One straight pin ties a helicopter's two rotor blades together through the hub. Each blade pulls outward with 232 N at 4,250 rpm, and with 357 N if the motor runs away.

Distances are from the pin's middle and the same on both sides. A rubber ring carries it from 5.2 to 7.7 mm. Two 2.5 mm bore ball bearings follow, from 8.2 to 10 and from 10.8 to 12.6 mm, then a 2.5 mm bore thrust bearing from 12.9 to 15.9 mm. The blade's pull comes in through the thrust bearing, so the pin needs an end stop there about 4 mm across that does not squeeze the bearings. The blade's root begins at 18.4 mm.

The blade grips swing about 18 degrees each way on the bearings. Both grips must come off for repair, and the pin will be bent in crashes and sold as a spare. 2,000 a year before spares.

The stop at each end has to come off and still carry 357 N, so the pin is tapped M1.6 at both ends for a screw and washer. The screw is the weakest link: 232 / 1.27 = 183 MPa in normal flight and 281 MPa at runaway. Round the thread 0.44 mm of wall remains, and this section of 2.8 mm² sees 82 MPa and 127 MPa.

The steel is 42CrMo4, sawn and faced, tapped, then hardened and ground. Hardness resists wear under the bearings and bending in a light crash. Ground to 2.48 mm, the pin slides through its 2.5 mm bearings by hand.

It is 31.8 mm long, so each end is flush with the thrust bearing. The washer stops on the pin's end and cannot preload the bearings however hard the screw is tightened. The threads are 4.4 mm deep, enough for a screw 4 mm long. The middle stays solid.

CAD program (FreeCAD, mm):

```python
"""Spindle."""

import FreeCAD as App
import Part
from FreeCAD import Vector

Z = Vector(0, 0, 1)
SCREW = 1.6
PITCHES = {1.5: 0.3, 1.6: 0.35, 2: 0.4, 2.5: 0.45}
SHIM = 0.3
SPINDLE_D = 2.5
GRIP_SHOULDER, GRIP_BEARING, THRUST_W = (10, 10.8), 1.8, 3
SPINDLE_HALF = GRIP_SHOULDER[1] + GRIP_BEARING + SHIM + THRUST_W


def tapped(at, along, length, d=SCREW, beyond=1.0):
    return {"at": at, "along": along, "d": round(d - PITCHES[d], 2), "depth": length + beyond,
            "tap": d, "tap_depth": length}


def bore(piece, holes):
    """Takes the holes out of the piece that is being built; threads stay plain at their major diameter."""
    for hole in holes:
        mouth = hole["at"] - hole["along"] * 0.01
        piece = piece.cut(Part.makeCylinder(hole["d"] / 2, hole["depth"] + 0.01, mouth, hole["along"]))
        piece = piece.cut(Part.makeCylinder(hole["tap"] / 2, hole["tap_depth"] + 0.01, mouth, hole["along"]))
    return piece


SPINDLE_HOLES = [tapped(Vector(0, 0, side * SPINDLE_HALF), Z * -side, 4.4) for side in (-1, 1)]

spindle = Part.makeCylinder(SPINDLE_D / 2 - 0.01, 2 * SPINDLE_HALF, Vector(0, 0, -SPINDLE_HALF))
spindle = bore(spindle, SPINDLE_HOLES)

result = spindle.removeSplitter()
Part.show(result)
```
